- Shuts the wire outlet on the underside of a lamp holder, so that water does not reach the lamp board.
- Outlet: 8 mm across by 9 mm front to back, with corners of 1.8 mm radius, in metal. It is 8 mm deep and open at the bottom.
- Two wires of 1.6 mm diameter hang down through it, 4 mm apart, 1 mm behind the outlet's middle.
- The wires are soldered just above, and move each time the camera tilts. The joints must not feel that.
- No room for a flange or a screw.
- Rain, sunlight and some warmth from the lamps.

The solder joints need a grip on the wires, and the outlet needs a stopper. A plain rubber plug does both. It is cut from 2 mm EPDM sheet, which stands weather and warmth and costs no mould.

The outline is 8.8 by 9.8 mm, 0.8 larger than the outlet each way, with corners of 2.2 mm to match. Squeezed in, it holds without flange or screw, and takes up only a quarter of the depth. The wires have the rest to turn down from their joints.

The two holes are 1.5 mm, a little less than the wires, so the rubber closes on them and takes their movement. They stand 4 mm apart and 1 mm off the middle, straight in line with the wires, and leave 2.5 mm of rubber between them.

CAD program (CadQuery, mm):

```python
"""Lamp grommet. Shuts the slot under the lamp block and grips both wires behind their solder joints."""

import cadquery as cq

LAMP_R = 1.8
LAMP_WIRES = (4, -4.2)
WIRE_SLOT = (8, 9, 8)
PLUG_T, PLUG_SQUEEZE, PLUG_HOLE, PLUG_HOLES_Y = 2, 0.8, 1.5, 1  # the grommet in that slot

grommet = (
    cq.Workplane("XY")
    .rect(WIRE_SLOT[0] + PLUG_SQUEEZE, WIRE_SLOT[1] + PLUG_SQUEEZE)
    .extrude(PLUG_T)
    .edges("|Z")
    .fillet(LAMP_R + PLUG_SQUEEZE / 2)
)
wire_holes = (
    cq.Workplane("XY")
    .pushPoints([(s * LAMP_WIRES[0] / 2, PLUG_HOLES_Y) for s in (-1, 1)])
    .circle(PLUG_HOLE / 2)
    .extrude(PLUG_T)
)

result = grommet.cut(wire_holes)
```
